Background: a 122 g toy drone drifts into walls at 1 m/s. One of these at each rotor must keep the blades off. Datum: rotor axis and the seat on the pod; x points outboard.

- Blades: 69 mm radius. Their outer 4 mm runs 14.0 to 16.6 mm above the seat; near the hub the blades come down to 8.2 mm.
- A flat wall from any direction within 45° of x must meet the guard at least 12 mm before the disc.
- Seat: sockets at (9, ±6), 3.7 mm at the mouth, 6.5 mm deep; screw boss at (9, 0) for a 1.7 x 8 mm screw; rests at (3, ±6.6) and out to x = 13.8; two 2 mm vents at (11.7, ±2.3), which must stay open.
- A collar 9.9 mm across stands on the axis. The pod slopes away to 32 mm across, 10.3 mm below the seat.
- Keep the rotor's wash free.
- 400,000 a year.

The guard has to reach past the blades yet start beneath them. Three ribs run flat under the disc, then bend up on a 22 mm radius, past the tips, to a rim 20 mm above the seat. The rim's radius is 80.4 mm about a point 9 mm outboard. At 45° a wall meets it 20 mm before the disc.

The guard is nylon 6, which bends and springs back. Each rib is a T, 0.8 mm thick. Up at the rim it is 3.6 mm wide on a 1.3 mm web; the draft narrows it to 2.9 mm along the flat, on a web of 0.9 mm that thins to 0.75 mm at its lower edge. The section is 6 mm deep where the bending is greatest and tapers up the bend. Narrow ribs also block little wash.

Two 6 mm pegs take the sideways push and one screw holds the 2.6 mm hub down. The mould parts along the ribs' own curve, so no slide is needed.

The rim is 4.5 x 1.5 mm, because the plain 1 m/s bump asks for it. A 122 g drone brings 61 mJ; nose first, two guards share it, up to 30.5 mJ each; corner first, one guard takes it all. A rim of 3.1 x 1.1 mm in PP would yield at about 3 N. Even if its guard gave all of the 19 mm it would have to the disc before it reached 3 N, it would store only 28.5 mJ, and it would be stiffer than that. So such a rim would stay bent, and the next bump would start nearer the blades.

At 4.5 x 1.5 mm, a rim in PP would yield at about 8.6 N. I reckon that rim and ribs would give some 10 mm by then, which stores 43 mJ: enough nose first, too little corner first. There the wall pushes on the middle rib, which in PP I would expect to yield at about 8 N after some 8.5 mm, or 34 mJ.

So the guard is moulded in nylon 6 instead of PP. What a shape stores before it yields goes with strength squared over stiffness: 40²/1100 for nylon that has taken up moisture from the air, 30²/1300 for PP, so 2.1 times as much. That makes 90 mJ at the rim and 71 mJ at the middle rib. Rim and nylon together add about 1.4 g a guard, so the drone weighs 128 g and brings 64 mJ, up to 32 mJ a guard nose first. Corner first, the guard then gives some 13 mm of the 23 mm to the disc. A harder bump may still leave it bent.

CAD program (CadQuery, mm):

```python
"""Guard, in nylon 6. The rotor axis is z and +x points outboard; the seat on the pod is at z = 10.3, not at 0."""

import math
import cadquery as cq

DRAFT = 0.6
GAP = 0.1  # all round the screw in its hole
GUARD_Z, GUARD_T, GUARD_RIB, GUARD_DRAFT = 10.3, 0.8, 3.6, 1
WEB_W, WEB_DEPTH, WEB_END, WEB_START = 1.3, 6, 2.7, 14.1  # each rib is a deep T, whose web runs from the pod and tapers up the bend
GUARD_HUB_T, GUARD_HUB_R = 2.6, (12, 19)  # the flanges thin between these radii
RIM_CENTRE, RIM_R, RIM_W, RIM_T, RIM_Z, RIM_ANGLE = 9, 80.4, 4.5, 1.5, 30.5, 73  # the rim's section is sized to spring back from a 1 m/s bump
RIM_END, RIM_MITRE = (33.8, 76), 38  # each end of the rim is cut off in line with its rib
SWEEP_R, SWEEP_ANGLE = 22, 75  # the ribs' bend up to the rim
SIDE_RIB = [(8.3, 8), (20.6, 56), (38.6, 76.6)]  # root, start of its curve, end
GUARD_SCREW, GUARD_HOLE, GUARD_VENT, GUARD_PEG_AT = 9, 2, (11.7, 2.3), (9, 6)
GUARD_PEG = 3.6
GUARD_PEG_L = 6
GUARD_SCREW_D = 1.7


def post(d, root, tip, at=(0, 0), draft=DRAFT):
    """A round boss or core pin, d across at its tip and drafted toward its root."""
    height = abs(tip - root)
    grow = height * math.tan(math.radians(draft))
    place = cq.Vector(*at, root), cq.Vector(0, 0, math.copysign(1, tip - root))
    solid = cq.Solid.makeCone(d / 2 + grow, d / 2, height, *place) if draft else cq.Solid.makeCylinder(d / 2, height, *place)
    return cq.Workplane(obj=solid)


def drafted(outline, depth, draft):
    """A solid that goes down from an outline and narrows by the draft."""
    inset = depth * math.tan(math.radians(draft))
    foot = outline.offset2D(-inset, "intersection")[0].translate(cq.Vector(0, 0, -depth))
    return cq.Workplane(obj=cq.Solid.makeLoft([outline, foot], True))


def sweep_line(down):
    """A line that lies down under the ribs' upper side, in the XZ plane about the rim's centre: start, middle and end of its bend, and its top."""
    sin, cos = math.sin(math.radians(SWEEP_ANGLE)), math.cos(math.radians(SWEEP_ANGLE))
    centre_z = GUARD_Z + GUARD_T + SWEEP_R
    centre_r = RIM_R - RIM_W / 2 - 0.3 - SWEEP_R * sin - (RIM_Z - centre_z + SWEEP_R * cos) * cos / sin

    def on_bend(angle):
        a = math.radians(angle)
        return centre_r + (SWEEP_R + down) * math.sin(a), centre_z - (SWEEP_R + down) * math.cos(a)

    end = on_bend(SWEEP_ANGLE)
    top = (end[0] + (RIM_Z - end[1]) * cos / sin, RIM_Z)
    return on_bend(0), on_bend(SWEEP_ANGLE / 2), end, top


def flange_line():
    """The flanges' lower side."""
    start, middle, end, top = sweep_line(GUARD_T)
    return cq.Workplane("XZ").moveTo(0, GUARD_Z).lineTo(*start).threePointArc(middle, end).lineTo(*top)


def web_line():
    """The webs' lower edge: level to the bend, then one arc up to the rim."""
    bend, _, _, top = sweep_line(WEB_END)
    z = GUARD_Z + GUARD_T - WEB_DEPTH
    return cq.Workplane("XZ").moveTo(0, z).lineTo(bend[0] - 1, z).tangentArcPoint(top, relative=False)


def guard_bowl(lower, down, hub_down):
    """All that lies between a lower line and a sweep line, which is hub_down under the hub's upper side, round the rim's centre."""
    start, middle, end, top = sweep_line(down)
    hub_z = GUARD_Z + GUARD_HUB_T - hub_down
    return (
        lower.lineTo(*top)
        .lineTo(*end)
        .threePointArc(middle, start)
        .lineTo(GUARD_HUB_R[1], start[1])
        .lineTo(GUARD_HUB_R[0], hub_z)
        .lineTo(0, hub_z)
        .close()
        .revolve(360, (0, 0, 0), (0, 1, 0))
        .rotate((0, 0, 0), (0, 0, 1), 180)
        .translate((RIM_CENTRE, 0, 0))
    )


def side_ribs(width, depth, draft):
    root, knee, end = SIDE_RIB
    line = (
        cq.Workplane("XY", origin=(0, 0, RIM_Z + 1))
        .moveTo(*root)
        .lineTo(*knee)
        .tangentArcPoint(end, relative=False)
        .wire()
        .val()
    )
    return drafted(line.offset2D(width / 2)[0], depth, draft).mirror("XZ", union=True)


def guard_webs():
    foot = GUARD_Z - WEB_DEPTH
    depth = RIM_Z + 1 - foot
    middle = cq.Workplane("XY", origin=(RIM_CENTRE + 3, 0, RIM_Z + 1)).rect(RIM_R, WEB_W, centered=(False, True)).val()
    return (
        side_ribs(WEB_W, depth, DRAFT)
        .union(drafted(middle, depth, DRAFT))
        .intersect(guard_bowl(web_line(), GUARD_T / 2, GUARD_HUB_T / 2))
        .cut(post(2 * WEB_START - 1, foot, GUARD_Z + GUARD_HUB_T, draft=13))  # clear of the pod
    )


def guard_plan():
    """Outline of the hub and the middle rib from above."""
    flare = RIM_CENTRE + RIM_R - RIM_W / 2
    half = (
        cq.Workplane("XY", origin=(0, 0, RIM_Z + 1))
        .moveTo(5, 0)
        .threePointArc((4, 3), (1.4, 4.8))  # round the collar
        .lineTo(1.4, 8)
        .lineTo(7.5, 11.5)
        .lineTo(10.4, 12.5)
        .threePointArc((12, 8), (14, 5.5))
        .threePointArc((16.5, 2.9), (21, GUARD_RIB / 2))
        .lineTo(flare - 5, GUARD_RIB / 2)
        .tangentArcPoint((flare + 1.6, 6), relative=False)
        .lineTo(flare + 1.6, 0)
        .wire()
        .val()
    )
    return cq.Wire.assembleEdges([*half.Edges(), *half.mirror("XZ").Edges()])


def guard_rim():
    """Half of the rim, from the middle rib to a side rib."""
    mitre = math.radians(RIM_MITRE)
    beyond = cq.Plane((*RIM_END, RIM_Z), (0, 0, 1), (-math.sin(mitre), math.cos(mitre), 0))
    return (
        cq.Workplane("XZ", origin=(RIM_CENTRE, 0, 0))
        .moveTo(RIM_R, RIM_Z)
        .rect(RIM_W, RIM_T)
        .revolve(RIM_ANGLE, (0, 0, 0), (0, 1, 0))
        .edges(cq.selectors.RadiusNthSelector(-1))
        .fillet(0.4)
        .cut(cq.Workplane(beyond).rect(20, 20).extrude(20))
    )


def make_guard():
    depth = RIM_Z + 2 - GUARD_Z
    guard = (
        drafted(guard_plan(), depth, GUARD_DRAFT)
        .union(side_ribs(GUARD_RIB, depth, GUARD_DRAFT))
        .intersect(guard_bowl(flange_line(), 0, 0))
        .union(guard_webs())
        .union(guard_rim().mirror("XZ", union=True))
        .union(post(GUARD_PEG - 0.13, GUARD_Z, GUARD_Z - GUARD_PEG_L, GUARD_PEG_AT).mirror("XZ", union=True))
    )
    for x, y in (GUARD_PEG_AT, GUARD_VENT):
        for at in ((x, y), (x, -y)):
            guard = guard.cut(post(GUARD_HOLE - 0.1, GUARD_Z - GUARD_PEG_L, GUARD_Z + GUARD_HUB_T, at))
    return guard.cut(post(GUARD_SCREW_D + 2 * GAP, GUARD_Z, GUARD_Z + GUARD_HUB_T, (GUARD_SCREW, 0), 0))


result = make_guard()
```
